- Visible sheet between a cold work plate and the control console behind it. It sheds wax and meltwater forward onto the plate.
- Datum: the plate's top is z 0, its rear edge y 0 (positive to the rear), mid-width x 0.
- The plate runs down to -10 °C and must not touch this part; a silicone bead will seal between them. The evenly cold area ends at y -36 and must stay free.
- Console front: its foot is at y 25, z 34, leaning back 10°. Its 1.5 mm bottom flange lies on this part at z 34, back to y 56.7, and is spot welded to it.
- Supports: a ledge at each side, top at z 32.5, from y 39 to 56, with M4 threads at x ±228, y 49.
- An earth terminal below, at x 40, y 36, reaches z 11.
- The housing is 480 wide.
- Scraped and wiped with ethanol; 300 a year.

Wax collects in corners, so the visible face turns from the plate up to the console in one concave sweep of R30 that a cloth can follow.

The part is 1.5 mm DC01, laser cut and bent twice, then spot welded to the console's flange and powder coated together with it, as paint between them would stop the weld. At 20 times the thickness the large radius is rolled or formed in small steps. The upper bend is tight, 3 mm outside, so the seam under the console stays narrow.

The front lip overlaps the plate by 12 mm and hangs 2 mm above it. That hides the plate's rear edge, leaves room for the silicone and keeps painted steel off cold metal. It also stops 24 mm behind the evenly cold area.

The rear flange is about 32 mm deep and fills the space between ledges and console. Two 4.5 mm holes let one pair of M4 screws clamp console, apron and ledges together. The sheet spans the full 480 mm, so no seam shows from the front.

The part in OpenSCAD (millimetres):

```openscad
// Apron. Here y 0 is the housing's front and z 0 the table it stands on;
// the brief's datum, the plate's top rear edge, lies at y 298, z 82.

$fn = 96;

W = 480;
T = 1.5;
CORNER_R = 30;
PLATE_Z = 82;
SEAM_Z = 116;
FACE_Y = 323;  // the console's face at the seam
LEAN = 10;     // how far it leans back
BAND = 32;
APRON_Y = 286;
SEAM = 0.8;
LEDGE_X = 228;
CLEAR = 4.5;   // M4 clearance
GAP = 2;

function face_y(z, behind = 0) =
    FACE_Y + (z - SEAM_Z) * tan(LEAN) + behind / cos(LEAN);

APRON_Z = PLATE_Z + GAP + T;
APRON_END = face_y(SEAM_Z, BAND - SEAM);

BEND_R = 2 * T;
TURN = 90 - LEAN;  // both bends turn the sheet by this angle
STEPS = 32;

function arc(centre, r, from, to) =
    [for (i = [0 : STEPS])
        let (a = from + (to - from) * i / STEPS)
        centre + r * [cos(a), sin(a)]];

function reversed(points) = [for (i = [len(points) - 1 : -1 : 0]) points[i]];

// One side of the sheet, t in from its outer face, as (y, z) points.
function side(t) = concat(
    [[APRON_END, SEAM_Z - t]],
    arc([FACE_Y + BEND_R * tan(TURN / 2), SEAM_Z - BEND_R],
        BEND_R - t, 90, 90 + TURN),
    arc([face_y(APRON_Z) - CORNER_R * tan(TURN / 2), APRON_Z + CORNER_R],
        CORNER_R + t, -LEAN, -90),
    [[APRON_Y, APRON_Z - t]]
);

module section() {
    polygon(concat(side(0), reversed(side(T))));
}

module apron() {
    difference() {
        rotate([90, 0, 90])
            linear_extrude(height = W, center = true)
                section();
        for (s = [-1, 1])
            translate([s * LEDGE_X, 347, SEAM_Z + T])
                cylinder(d = CLEAR, h = 12, center = true);
    }
}

apron();
```
